A carbide contact feeds 80 V pulses into a running wire. It is clamped against the inside of an earthed steel cheek, and something must keep the two apart electrically.

- Contact: 16 mm across, with a flat face and a 6.1 mm bore.
- Gap between that face and the cheek: 2 mm, to be filled.
- An M6 screw passes through contact and cheek, and can clamp with about 9 kN. The cheek's hole round it is 10 mm, and a separate insulating bush in it keeps the live screw off the steel.
- Room: the contact sits in a slot between two cheeks. In the upper of the machine's two wire heads, the slot's end wall stands 13 mm from the screw's axis and reaches up to 2 mm below it. It meets the cheeks in 6 mm corner radii.
- Water-based emulsion and metal sludge reach the joint.
- Needed: 120 a year, two to a machine.

The piece has to insulate and carry the clamping force at once. A soft plastic would creep and let the screw go slack, so I take phenolic laminate, turned to a plain ring.

The contact presses it against the cheek only outside the 10 mm hole, over π/4 x (16² - 10²) = 123 mm². 9 kN makes 73 N/mm² there, which the laminate bears in compression.

The thickness is the gap, 2 mm. The bore of 6.1 mm follows the contact's and clears the screw. The outside is 18 mm, so the ring stands 1 mm proud of the carbide all round. That lengthens the path which wet sludge must bridge from the contact to the steel. The edges stay square, since a chamfer would shorten that path.

In the upper head, an end wall 13 mm from the screw's axis keeps the ring from seating flat. The slot's corner radius begins 13 - 6 = 7 mm from the axis and the ring reaches 9 mm, so its edge rides up to 0.27 mm on the radius. A ring of 14 mm would clear it, but would end 1 mm inside the carbide's edge. So I keep the 18 mm and ask the upper head's designer to set that end wall back by 3 mm, to 16 mm from the axis. The radius then begins at 10 mm, 1 mm clear of the ring.

The part in OpenSCAD (millimetres):

```openscad
// Contact washer.

$fn = 96;

WHEEL_SLOT = 7;
CONTACT_D = 16;
CONTACT_HALF = 5;
CONTACT_BORE = 6.1;

eps = 0.01;

difference() {
    translate([0, 0, CONTACT_HALF])
        cylinder(d = CONTACT_D + 2, h = WHEEL_SLOT - CONTACT_HALF);
    translate([0, 0, CONTACT_HALF - eps])
        cylinder(d = CONTACT_BORE, h = WHEEL_SLOT - CONTACT_HALF + 2 * eps);
}
```
